This board closes one end of the base of a small wooden chest. Measure from the middle of its bottom edge, on its inner face.

The front and back walls butt against the inner face. They are pine with lengthwise grain, 49 mm high, and their outer faces are 60 mm either side of the middle. Each has a tongue 3 mm thick and 3 mm long, lying 53 to 56 mm from the middle and running from the bottom edge up to 41 mm. The corner above the tongue has a 1.6 mm radius. A plywood floor is glued on below, and the lid's flat rim lands on the top edge at 49 mm.

The joints should not show from outside or at the rim. Contents weigh up to 10 N, which may all lie at this end. Rooms range from 35 to 65% humidity, and the buyer paints or stains the wood. Our routers cut from above only. We need 100,000 a year.

The board must locate two walls, hide the joints and move with its neighbours. I make it of 7 mm planed pine with the grain running front to back. Its height then changes with that of the walls beside it.

Each tongue gets a mortise 3.2 mm wide, which leaves 0.1 mm a side for glue. It is 3.5 mm deep, so half the board remains behind it, and 3.9 mm of wood remains outside it. The mortise runs out at the bottom edge, where the floor covers it, and stops 4.8 mm below the rim.

The cutter leaves a round end. I run the slot up to 44.2 mm, so that its straight part reaches 42.6 mm and clears the radius above the tongue. Both mortises are cut from the inner face in one setup.

The two upright outer corners are rounded to 0.5 mm, for the hand and for paint.

The part in OpenSCAD (millimetres):

```openscad
// End wall. Lies on its outer face.

$fn = 96;

WIDTH = 120;
RIM = 52;
WALL = 7;
FLOOR = 3;
EASE = 0.5;
WALL_H = RIM - FLOOR;
TENON = 3;
TENON_ROOT = 1.6;
WALL_TENON = [0, WALL_H - 8];
GLUE_GAP = 0.2;
MORTISE_DEPTH = 3.5;
MORTISE_L = WALL_TENON[1] - WALL_TENON[0] + 2 * TENON_ROOT + TENON + GLUE_GAP;
MORTISES = [for (s = [-1, 1])
    [s * (WIDTH / 2 - WALL + TENON / 2), (WALL_TENON[0] + WALL_TENON[1]) / 2]];

eps = 0.01;

module wall() {
    translate([0, WALL_H, 0])
        rotate([90, 0, 0])
            linear_extrude(WALL_H)
                hull() {
                    for (s = [-1, 1])
                        translate([s * (WIDTH / 2 - EASE), EASE])
                            circle(r = EASE);
                    translate([-WIDTH / 2, EASE])
                        square([WIDTH, WALL - EASE]);
                }
}

module slot(length, width) {
    hull()
        for (s = [-1, 1])
            translate([0, s * (length - width) / 2])
                circle(d = width);
}

module mortises() {
    for (p = MORTISES)
        translate([p[0], p[1], WALL - MORTISE_DEPTH])
            linear_extrude(MORTISE_DEPTH + eps)
                slot(MORTISE_L, TENON + GLUE_GAP);
}

difference() {
    wall();
    mortises();
}
```
